We need a trim strip for the top of a warehouse robot's rear rim. The rim is a frame of painted aluminium profiles, mitred at the corners, and the strip should hide the two rear mitres as far as it can.

Measure from the middle of the rim's rear face. The rim is 666 mm long. A rebate 1 mm deep runs along its top from 11 to 30 mm in from that face, and round the corners into the side profiles, where it lies 11 to 30 mm in from their outer faces. The side profiles' own strips start 30.5 mm in from the rear face. An antenna and a blanking plug screw into M10 threads at 164 mm either side of the middle, 20 mm in; their flanges are 20 and 13 mm across.

It carries no load, but hands and sleeves brush over it. Quantity is 2,000 a year.

The rebate sets the thickness: 1 mm sheet lies flush with the rim. I make the strip 18.5 mm wide, which leaves 0.5 mm at the rebate's outer edge for tolerance and paint.

It is 643 mm long and runs right across both corners, to 0.5 mm from the rebate's outer edge at each end. One piece therefore covers the mitre lines inside the rebate, and the side strips butt against it with a 0.5 mm seam.

Two 10.5 mm holes pass the M10 studs. Even the smaller flange, 13 mm, covers its hole. The corners are rounded by 1 mm, so that no sharp point catches a sleeve.

The material is 5052 aluminium, laser-cut flat and powder coated to match the rim. It is glued down, since screw heads would stand above a 1 mm strip.

CAD program (CadQuery, mm):

```python
"""Rear strip."""

import cadquery as cq

BOTH = (-1, 1)
SEAM = 0.5
RIM_X = 333
RIM_W = 30
RIM_IN = RIM_X - RIM_W
STRIP_IN, STRIP_T = 11, 1  # the strips on top of the rim
ANTENNA_X, ANTENNA_IN = 164, 20

STRIP_W = RIM_W - STRIP_IN - SEAM
length = 2 * (RIM_IN + STRIP_W)
holes = [(s * ANTENNA_X, ANTENNA_IN) for s in BOTH]

strip = (
    cq.Workplane("XY")
    .center(0, RIM_W - STRIP_W / 2)
    .rect(length, STRIP_W)
    .extrude(STRIP_T)
    .edges("|Z")
    .fillet(1)
    .faces(">Z")
    .workplane(origin=(0, 0, 0))
    .pushPoints(holes)
    .hole(10.5)
)

result = strip
```
